Between a motor's shaft and its magnet sits a hub that carries the torque, 0.24 N m at most, and closes the field behind ten poles of about 0.5 T. The shaft has a seat of 11.015 mm that runs 20 mm back from a 13 mm collar, where a bearing begins; the magnet is a brittle ring, 38 mm outside, 33 mm bore and 18 mm long, whose front end must lie 1.5 mm behind the collar, inside a core bored to 38.8 mm. It turns at up to 3,000 rpm, and 30,000 are wanted each year.

A plain stepped ring is what a powder press makes best, so the hub is sintered steel, solid from bore to magnet. The field needs only about 3 mm of that depth; the rest is weight that I accept for a simple die.

The bore is sized to 11 mm and pressed on the shaft with 0.015 mm. I estimate a grip of at least 13 N m, far above the 0.24 N m needed. A 0.3 mm chamfer at the front leads it on.

A brittle ring should not be pressed, so the magnet is glued. Its seat is ground to 32.9 mm, true to the bore, which leaves 0.1 mm on the diameter for adhesive. A flange 1.5 mm thick sets the magnet's place along the shaft. At 36 mm it stays inside the magnet's outline and well clear of the core. The hub is 19 mm long and stops 1 mm short of the bearing.

The model, in CadQuery:

```python
"""Rotor hub."""

import cadquery as cq

HUB_BORE = 11
GLUE_PLAY = 0.1
MAGNET_BORE = 33
HUB_FLANGE_D = 36
HUB_FLANGE_T = 1.5
HUB_L = 19


def turned(points):
    """A body of revolution about z from its (radius, z) outline."""
    return cq.Workplane("XZ").polyline(points).close().revolve(360, (0, 0, 0), (0, 1, 0))


HUB_R = (MAGNET_BORE - GLUE_PLAY) / 2
HUB_CHAMFER = 0.3
HUB_LAND = 0.3  # keeps a flat on the punch's rim

bore, edge = HUB_BORE / 2, HUB_CHAMFER
hub = turned([(bore + edge, 0), (HUB_FLANGE_D / 2, 0), (HUB_FLANGE_D / 2, HUB_FLANGE_T), (HUB_R, HUB_FLANGE_T), (HUB_R, HUB_L - edge),
              (HUB_R - HUB_LAND, HUB_L - edge), (HUB_R - HUB_LAND - edge, HUB_L), (bore, HUB_L), (bore, edge)])

result = hub
```
